A toothed belt drives each side of a pool robot. It needs a free-running wheel that presses on the belt's smooth back and bends it round by about 98 degrees.

The wheel turns on a fixed stainless pin of 22 mm that stands on a steel plate. From the plate's face, the belt's centre line lies at 23.2 mm and the underside of the pin's head at 34.5 mm. The belt is a T10 of polyurethane, 16 mm wide, which must not be bent backward round less than 60 mm. A pulley with 68 mm flanges turns in the same plane, its axis 78 mm away.

Belt tension reaches 188 N, so the wheel is pushed with 2 × 188 × sin 49° = 284 N, at some 77 rpm in either direction. It runs in pool water, without grease. We build 2,000 a year.

The wheel runs wet and ungreased on stainless steel, so I make it of acetal and let it be its own bearing. The bore is 22.2 mm and the wheel 33.9 mm long. 284 N over 22 × 33 mm is 0.4 MPa, at under 0.1 m/s, which is light duty.

The track is 60 mm across, the least the belt allows, which leaves the most room towards the pulley. Flanges of 68 mm keep the belt on, and 10 mm remain to the pulley's flanges. The track is 17 mm wide for a 16 mm belt.

On the plate's side the wheel continues as a 29 mm sleeve. It spaces the track out to the belt and lengthens the bearing, so the off-centre pull doesn't tilt it. There is 0.3 mm of play at each end.

Bore and track are turned in one chucking, so the belt's tension doesn't pulse.

The part in CadQuery (millimetres):

```python
"""Idler. Its axis is z, which counts from the robot's middle: the plate's face lies at z = 160.76, and the pin's head is toward +z."""

import cadquery as cq

FLANGE_T = 2.5
TEETH_X = (175.5, 192.5)
PAD_X = 156
OUTPUT_PLATE_T = 4.76
WHEEL_FLANGE_D = 68
IDLER_D = 60
ECCENTRIC_D = 22


def turned(profile):
    """The (r, z) profile revolved about Z."""
    return cq.Workplane("XZ").polyline(profile).close().revolve(360, (0, 0), (0, 1))


PULLEY_X = TEETH_X[0] - FLANGE_T
PLATE_FACE_X, IDLER_FACE_X = PAD_X + OUTPUT_PLATE_T, TEETH_X[1] + FLANGE_T
IDLER_HUB_D = 29

bore, hub, flange, back = ECCENTRIC_D / 2 + 0.1, IDLER_HUB_D / 2, WHEEL_FLANGE_D / 2, PLATE_FACE_X + 0.3

result = turned([(bore + 0.5, back), (hub, back), (hub, PULLEY_X), (flange, PULLEY_X), (flange, TEETH_X[0]), (IDLER_D / 2, TEETH_X[0]), (IDLER_D / 2, TEETH_X[1]), (flange, TEETH_X[1]),
               (flange, IDLER_FACE_X), (bore + 0.5, IDLER_FACE_X), (bore, IDLER_FACE_X - 0.5), (bore, back + 0.5)])
```
